- Joins two parallel arms and forms the pivot for a pair of links between them, in a walking robot's leg.
- Arms: inner faces 48 mm apart, at least 3 mm thick, each with a 4.5 H7 hole. They must be held square and be removable from outside.
- Links: each turns on a plastic bush, bore 6 mm, length 4 mm, with a 12 mm flange on its inner side. The flange faces are 39 mm apart, and the pin must keep the links from drifting inward.
- Load: 230 N across the pin at each bush, at stall of the hip's swing servo; slow swinging motion, no lubrication.
- The pin needs a means of holding it while its ends are fastened.
- 90 a year.

Each arm should seat on a shoulder, so the pin is 48 mm between shoulders with a 4.45 mm spigot at each end. The spigots are 2.2 mm long, shorter than the arms are thick, and an M3 screw in each end pulls the arm tight.

The journals are 5.94 mm, 0.06 mm under the bush bore. Between them a 7.5 mm collar, 38.7 mm long, stops the flanges with 0.15 mm of play a side. A 2 mm cross hole takes a bar while the screws are tightened.

Each bush's middle is 2.5 mm from its arm, where the pin is weakest: the spigot round its M3 thread has a section modulus of 6.9 mm³. Bending there is 230 × 2.5 / 6.9 = 83 MPa, against a yield of about 500 MPa for 7075-T6. Bush pressure is 230 / (6 × 4) = 10 MPa. I turn the pin from 7075, which holds small threads well, and hard anodise the journals for wear.

The part in build123d (millimetres):

```python
"""Crank pin."""

from build123d import *

PLATE = 3  # links, cranks, cheeks and the head's floor
BLADE = 12  # precision plate, within 0.1 of its thickness
PITCH = {2: 0.4, 2.5: 0.45, 3: 0.5, 4: 0.7, 5: 0.8, 8: 1.25}
LEAD_IN = 0.3
LUG_Z = 17  # both sizes are clamped between faces 34 apart
LARGE = dict(nose=13, tail=48.1, half=20.1, boss=(41, 13.5), boss_z=20, horn_d=28, horn_z=(20.3, 24), circle=22, screw=2.5, flank=-40,
             lugs=[(x, s * y) for x, y in ((-19, 17.3), (-41, 17.3), (-45.3, 11)) for s in (1, -1)])  # Dynamixel MX-64 faces
SMALL = dict(nose=12, tail=38.6, half=17.8, boss=(31, 11), boss_z=17.75, horn_d=22, horn_z=(17.1, 20.5), circle=16, screw=2, flank=-22,
             lugs=[(x, s * y) for x, y in ((3.5, 15), (-13, 15), (-29.5, 15), (-36, 8.5)) for s in (1, -1)])  # Dynamixel MX-28 faces
BUSH_BORE = 6
BUSH_FLANGE = 1
PIN_D = BUSH_BORE - 0.06
PIN_COLLAR_D, TOMMY_HOLE = 7.5, 2
SPIGOT_D = 4.45
SPIGOT_L = 2.2
END_PLAY, NECK_LINK_PLAY = 0.15, 0.3  # each side; the neck links also span two plates and a servo
LINK_Z = BLADE / 2 + BUSH_FLANGE + END_PLAY  # inner face of the thighs and lower links
COUPLER_Z = SMALL["horn_z"][1]  # inner face of couplers, swing links, knee cranks and neck arms
CRANK_Z = LARGE["horn_z"][1]  # inner face of the large cranks
NECK_LINK_Z = COUPLER_Z + PLATE + BUSH_FLANGE + NECK_LINK_PLAY
PINS = {"Thigh pin": (LUG_Z, LINK_Z), "Link pin": (COUPLER_Z, LINK_Z), "Crank pin": (CRANK_Z, COUPLER_Z), "Blade pin": (LINK_Z, None),
        "Neck rod": (COUPLER_Z, LUG_Z), "Neck pin": (NECK_LINK_Z, None)}  # half length between the shoulders, and the plate face that its collar locates
PIN_THREAD = 9  # M3
UP = (Align.CENTER, Align.CENTER, Align.MIN)
DOWN = (Align.CENTER, Align.CENTER, Align.MAX)
SIDES = (1, -1)


def tap(places, thread, depth):
    """Blind threads along -z of each place, with the tap drill's room and point below them."""
    core, pitch = thread - PITCH[thread], PITCH[thread]
    for place in places:
        with Locations(place):
            Cylinder(thread / 2, depth, align=DOWN, mode=Mode.SUBTRACT)
            Cylinder(core / 2, depth + 2 * pitch, align=DOWN, mode=Mode.SUBTRACT)
        with Locations(place * Location((0, 0, -depth - 2 * pitch), (180, 0, 0))):
            Cone(core / 2, 0, 0.3 * core, align=UP, mode=Mode.SUBTRACT)


def facing(point, way):
    return Plane(point, z_dir=way).location


def pin_sizes(name):
    """Length of a pin between its shoulders, and of its collar."""
    half, plate = PINS[name]
    return 2 * half, plate and 2 * (plate - BUSH_FLANGE - END_PLAY)


name = "Crank pin"

length, collar = pin_sizes(name)
with BuildPart() as pivot:
    Cylinder(SPIGOT_D / 2, length + 2 * SPIGOT_L)
    chamfer(pivot.edges().filter_by(GeomType.CIRCLE), LEAD_IN)
    Cylinder(PIN_D / 2, length)
    if collar:
        Cylinder(PIN_COLLAR_D / 2, collar)
        with Locations(facing((0, 0, 0), (1, 0, 0))):
            Hole(TOMMY_HOLE / 2)
    tap([facing((0, 0, s * (length / 2 + SPIGOT_L)), (0, 0, s)) for s in SIDES], 3, PIN_THREAD)

result = pivot.part
```
